- Widens the edge on which a mandolin's plate is glued; the wall alone is only 2 mm thick.
- Four in each instrument, so 12,000 a year.
- Follows the wall's inner face between two end blocks: R126.6 for 78°, R119 for 47°, then 60.5 mm straight.
- The same piece serves left and right, at top and back.
- Plate's gluing face: flat, square to the wall.
- Two linings share each plate, which carries up to 1,200 N lengthwise.
- Hidden inside; every gram counts, and humidity runs from 35 to 65 %.

The plate needs more to hold on to than a 2 mm edge. I add 4 mm, which makes the land 6 mm wide, its outer 1.5 mm for the binding. The strip is about 326 mm long, so each lining offers 1,300 mm² to the plate. If the whole 1,200 N went through two of them, the glue would see 1,200 / 2,600 = 0.46 MPa, which is little for wood glue.

Its height is 8 mm, twice its thickness, so the joint to the wall is larger than the one to the plate.

I use mahogany, which is light, and bend it hot from a plain strip. The tightest inner radius is 115 mm, almost 29 thicknesses, so it bends solid and needs no saw kerfs. With an even rectangular section, turning the piece over makes the opposite hand, and one bending form serves all 12,000. Each weighs about 6 g.

The part in FreeCAD (millimetres):

```python
"""Lining."""

import math

import FreeCAD as App
import Part
from FreeCAD import Vector

BOUT = 128.6
TAIL_X = -139.5
SIDE_T = 2
TAIL_RUN = [(16.3, 0), (50, 12)]  # flat under the tailpiece
BOUT_RUN = [(BOUT, 78), (121, 47), (60.5, 0)]
NECK_RUN = [(12, 0), (50, -47)]
RIM = TAIL_RUN + BOUT_RUN + NECK_RUN
LINING_T, LINING_H = 4, 8  # bent solid, without kerfs


def course(start, heading, steps, inset=0):
    """Ends and middles of lines and bends, one after the other, moved to their right by inset."""
    x, y = start
    way = math.radians(heading)
    points = [Vector(x + inset * math.sin(way), y - inset * math.cos(way), 0)]
    for size, turn in steps:
        quarter = math.radians(turn) / 4
        chord = 2 * size * math.sin(abs(quarter)) if turn else size / 2
        for _ in range(2):
            x += chord * math.cos(way - quarter)
            y += chord * math.sin(way - quarter)
            way -= 2 * quarter
            points.append(Vector(x + inset * math.sin(way), y - inset * math.cos(way), 0))
    return points


def rim(inset):
    return course((TAIL_X, 0), 90, RIM, inset)


run = slice(2 * len(TAIL_RUN), -2 * len(NECK_RUN))
outer = rim(SIDE_T)[run]
inner = rim(SIDE_T + LINING_T)[run]

outline = [
    Part.Arc(outer[0], outer[1], outer[2]),
    Part.Arc(outer[2], outer[3], outer[4]),
    Part.LineSegment(outer[4], outer[6]),
    Part.LineSegment(outer[6], inner[6]),
    Part.LineSegment(inner[6], inner[4]),
    Part.Arc(inner[4], inner[3], inner[2]),
    Part.Arc(inner[2], inner[1], inner[0]),
    Part.LineSegment(inner[0], outer[0]),
]
face = Part.Face(Part.Wire([curve.toShape() for curve in outline]))
face.translate(Vector(0, 0, -LINING_H / 2))
lining = face.extrude(Vector(0, 0, LINING_H))

result = lining
Part.show(result)
```
